A vertical slide is set by a hand screw. The nut is fixed to a plate behind the slide, and it also keeps the slide on that plate. Datum: the plate's front face and the slide's centre line.

- The plate has a pocket 11.63 mm wide and 2 mm deep with 21 mm of straight side, and M4 screws from behind at 5 and 16 mm above the lower end of that straight side.
- The slide has two lips, 8 mm deep, with 12 mm between them. In front of them its window is free from 8.2 mm left to 10 mm right. The slide ends 26 mm from the plate.
- The steel screw, M10 x 1.25, lies 17 mm from the plate.
- The window's upper corners have a 3.2 mm radius. Bush flanges, 62 mm apart and 2 mm thick, stop the slide on the nut.
- At least 35 mm of travel.
- Tipping moment 2 N m; 750 N on the screw at a stop.
- 120 a year.

Seen from above it is a T: a neck in the pocket, and shoulders in front of the lips. I mill it from C360 brass, which runs against a steel screw without seizing, and nickel plate it before the M10 thread is cut, so that the screw runs on bare brass.

The neck is 11.6 mm wide and fills the pocket to 0.03 mm, so it stands plumb. The shoulders begin 8.1 mm from the plate and leave the lips 0.1 mm of play. The body spans 8.18 mm left to 9.98 mm right and ends 1 mm behind the slide's front.

A height of 21 mm uses the whole straight side of the pocket and gives 16 turns of thread. It leaves 62 - 21 = 41 mm of travel. The tipping moment presses on the shoulders with roughly 140 N, which is little.

The top edges have a 1 mm chamfer. Without it the nut would meet the window's round corners before the bush flange.

Two M4 threads from behind are 9.5 mm deep, and their drilled holes end 2.4 mm short of the main thread. At a stop the thread pulls the nut with 750 N and the bush flange presses it back with as much on the same axis, so none of this reaches the M4 screws. If the slide is driven against something else, 750 N acts 19 mm from the pocket's floor. The nut then tips about the upper end of the neck's seat, 20 mm up under the chamfer, and pulls the farther screw with up to 750 x 19 x 15 / (15² + 4²) = 890 N, which an M4 bears.

CAD program (CadQuery, mm):

```python
"""Height nut. Its shoulders keep the slide on the head plate."""

import cadquery as cq

PITCH = {3: 0.5, 4: 0.7, 5: 0.8, 6: 1, 8: 1, 10: 1.25, 12: 1.75}  # M8 and M10 are fine threads
RUN_OUT = 3  # pitches of drilled hole under a blind thread
SCREW_D = 10
SLIDE_D = 26
WINDOW_W = 20
NECK_W, NECK_D, SLIDE_PLAY = 12, 8, 0.1
GIB_T = 1.5
GIB_GAP = 0.3
GIB_PLAY = 0.02
HEIGHT_AXIS = 17  # ahead of the head plate
NUT_H = 21
NUT_SCREWS = (5, 16)
NUT_SCREW_DEEP = 9.5
NUT_CHAMFER = 1  # round the nut's top: it clears the round corners of the slide's window
NUT_SUNK = 2


def tapped(body, plane, points, d, depth):
    """A blind thread, with the tap drill's run-out under it."""
    return (
        body.copyWorkplane(plane)
        .pushPoints(points)
        .hole(d, depth)
        .pushPoints(points)
        .hole(d - PITCH[d], depth + RUN_OUT * PITCH[d])
    )


NUT_NECK = NECK_W / 2 - 0.2
GIB_X = GIB_GAP - WINDOW_W / 2
NUT_LEFT, NUT_RIGHT, NUT_SHOULDER = GIB_X + GIB_T + GIB_PLAY, WINDOW_W / 2 - GIB_PLAY, -NECK_D - SLIDE_PLAY
NUT_OUTLINE = [(NUT_RIGHT, 1 - SLIDE_D), (NUT_RIGHT, NUT_SHOULDER), (NUT_NECK, NUT_SHOULDER), (NUT_NECK, NUT_SUNK),
               (-NUT_NECK, NUT_SUNK), (-NUT_NECK, NUT_SHOULDER), (NUT_LEFT, NUT_SHOULDER), (NUT_LEFT, 1 - SLIDE_D)]

nut = (
    cq.Workplane("XY")
    .polyline(NUT_OUTLINE)
    .close()
    .moveTo(0, -HEIGHT_AXIS)
    .circle(SCREW_D / 2)
    .extrude(NUT_H)
)
nut = nut.newObject(nut.faces(">Z").val().outerWire().Edges()).chamfer(NUT_CHAMFER)
nut = tapped(nut, cq.Workplane("ZX", origin=(0, NUT_SUNK, 0)), [(z, 0) for z in NUT_SCREWS], 4, NUT_SCREW_DEEP)

result = nut
```
